A satellite antenna, 57 mm across and 70 g, has to be mounted on a boat's deck so that it comes off from outside together with its mount. Design that mount; each boat has two, 200 a year.

Zero is the deck's outer face, up positive. The deck is 3.8 mm of plastic with a 16.5 mm hole in the middle of a flat land at least 72 mm across, which rounds off beyond that. Directly under it a nut, M16 × 1 and 8 mm thick, is bonded in place. A rubber ring, 47 mm inside and 55 mm outside, 1.5 mm thick and 1.2 mm when pressed, seals the mount to the deck. A second one seals the antenna to the mount.

The antenna has three M3 threads, 7 mm deep, on a 19 mm radius, and a central SMA socket whose cable plug must pass through. Expect spray, salt and brief immersion.

One turned piece does the job: a threaded stem, a sealing face and a raised collar. Aluminium 6061-T6 cuts cleanly and stands spray.

The M16 × 1 stem is 14 mm long. Less 1.2 mm of rubber and 3.8 mm of deck, 9 mm remain, enough to fill the 8 mm nut. Its 10.5 mm bore passes the SMA plug. The flange is 76 mm across and 2.5 mm thick, and the collar 61 mm across and 6 mm high, so both rubber rings lie on full metal.

Three holes for M3 are countersunk from below. Their heads reach a radius of 22.4 mm, inside the rubber's 23.5 mm, so no screw crosses a seal. An M3 × 12 screw then enters the antenna by 4.8 mm.

Nothing stops the ring at the right squeeze. It depends on the tightening and on a flat deck, so each one needs a leak test.

The antenna's screws go in from below, so the ring is screwed down with the antenna on it. Round edges alone would leave a tool nothing to hold; the flange's is 1.5 mm high. So the collar has two milled flats, 58 mm across and 3.5 mm high, for a spanner cut from 3 mm sheet. They clear the 57 mm antenna and still leave 1.5 mm of metal outside the rubber.

A lead screwed to the antenna would turn with the ring: 9 mm of stem at 1 mm a turn makes nine turns. Its other end would first have to be unplugged inside the boat, and the mount wouldn't come off from outside alone. So the lead's designer is asked for a joint that swivels: an adaptor from SMA to MMCX on the antenna, and a straight MMCX plug, which snaps in and can turn, on the lead. Together they may be 30 mm long, and the lead needs 100 mm of slack under the deck. The adaptor's 8 mm hexagon is 9.2 mm over its corners and passes the 10.5 mm bore. The lead then stays still while the ring turns, follows it out through the nut and is unsnapped by hand.

CAD program (CadQuery, mm):

```python
"""Puck ring. Screws into a nut that is bonded under the deck, and comes off together with its antenna, the puck.

z points up from the flange's underside, which lies 1.2 mm above the deck's outer face, on the pressed rubber.
"""

import cadquery as cq

RING_D = 76
RING_FLANGE = 2.5
RING_COLLAR_D = 61
RING_FLATS = 58  # across the collar, for a spanner 3 mm thick
RING_H = 6
PUCK_SCREW_R, RING_STEM, RING_BORE = 19, 14, 10.5
M3_CLEAR = 3.4

DOWN = cq.Workplane("XY").workplane(invert=True)

flange = cq.Workplane("XY").circle(RING_D / 2).extrude(RING_FLANGE).faces(">Z").edges().chamfer(1)

# collar with two flats
collar = (
    cq.Workplane("XY")
    .circle(RING_COLLAR_D / 2)
    .extrude(RING_H)
    .intersect(cq.Workplane("XY").box(2 * RING_COLLAR_D, RING_FLATS, 4 * RING_H))
)

stem = cq.Workplane("XY").circle(16 / 2).extrude(-RING_STEM).faces("<Z").edges().chamfer(0.7)  # M16 x 1

ring = (
    flange.union(collar)
    .union(stem)
    .copyWorkplane(cq.Workplane("XY", origin=(0, 0, RING_H)))
    .pushPoints([(0, 0)])
    .hole(RING_BORE)  # passes an SMA plug
    .copyWorkplane(DOWN)
    .polarArray(PUCK_SCREW_R, 0, 360, 3)
    .cskHole(M3_CLEAR, 2 * 3.4, 90)
)

result = ring
```
